Half of a butt hinge on a control box, this part is fixed to the outside of a steel side wall and carries a 4 mm vertical pin whose axis lies 5.5 mm out from that wall and 15.7 mm behind the box's rim. The hinge is 80 mm long, with the door's eye, 39 mm long and 4.05 mm in outer radius, in its middle; cord fittings leave 41 mm either side of the hinge's mid-height. The leaf must also stop the door at 135°: when shut, the door's flange has its outer face 0.63 mm from the axis on the box's side and runs from 4.6 to 17 mm in front of it. Each hinge takes 3.75 N m at the stop, indoors; 240 are needed a year.

One piece can hold the pin and stop the door if it is slit into three fingers. I cut it from 1.9 mm S355 by laser and fold and curl it.

The outer fingers, 20 mm long each, leave the wall at 15° and curl round a 4.3 mm bore, with 0.5 mm to the door's eye at each end. Between them a 36 mm finger rises from the wall at 45°. At 135° the door's flange meets its end squarely, so the finger is pushed along its length and not folded over.

It bears 8 mm from the axis, which clears the door's eye by almost 4 mm. The price is force: 3.75 N m / 0.008 m is about 470 N, hence the strong steel. The 2 mm slits end in an undivided heel 15 mm deep, which is spot welded to the wall with the flat of the curled fingers.

The model, in build123d:

```python
"""Body leaf. About the hinge's axis: two curled fingers, and between them the door's stop."""

from math import radians, tan
from build123d import *

W = 203.2
T = 1.52
DOOR_W = 213
PIN_D = 4
LEAF_T, EYE_R, CURL = 1.9, PIN_D / 2 + 0.15, 295
KNUCKLE_R = EYE_R + LEAF_T
HINGE_L = 80
KNUCKLE_L = 20
HINGE_X = T - DOOR_W / 2 - EYE_R
HINGE_OFF = -W / 2 - HINGE_X
LEAF_W = 38
KINK = 15
OPEN, STOP_ARM = 135, 8  # the stop keeps the door off the cords
SLIT, SLIT_END = 2, 23
STOP_L = HINGE_L - 2 * KNUCKLE_L - 2 * SLIT
CURL_START = Vector(KNUCKLE_R, 0).rotate(Axis.Z, -KINK)
STOP_TIP = Vector(EYE_R - T, -STOP_ARM).rotate(Axis.Z, -OPEN)


def leaf_root(tip, angle):
    """Where a finger that rises to tip leaves the wall."""
    return Vector(HINGE_OFF, tip.Y + (HINGE_OFF - tip.X) / tan(radians(angle)))


def finger(tip, angle):
    with BuildSketch() as section:
        with BuildLine():
            FilletPolyline((HINGE_OFF, LEAF_W), leaf_root(tip, angle), tip, radius=KNUCKLE_R)
            offset(amount=LEAF_T, side=Side.RIGHT)
        make_face()
    return section.sketch


with BuildPart() as leaf:
    with BuildSketch(Plane.XY.offset(HINGE_L / 2)):
        add(finger(CURL_START, KINK))
    extrude(amount=-KNUCKLE_L)
    with BuildSketch(Plane.XZ.rotated((0, 0, -KINK))):
        with Locations((EYE_R + LEAF_T / 2, (HINGE_L - KNUCKLE_L) / 2)):
            Rectangle(LEAF_T, KNUCKLE_L)
    revolve(axis=-Axis.Z, revolution_arc=CURL)
    mirror(about=Plane.XY)
    extrude(finger(STOP_TIP, OPEN - 90), STOP_L / 2, both=True)
    with Locations((HINGE_OFF, LEAF_W)):
        Box(LEAF_T, LEAF_W - SLIT_END, HINGE_L, align=(Align.MAX, Align.MAX, Align.CENTER))

result = leaf.part
```
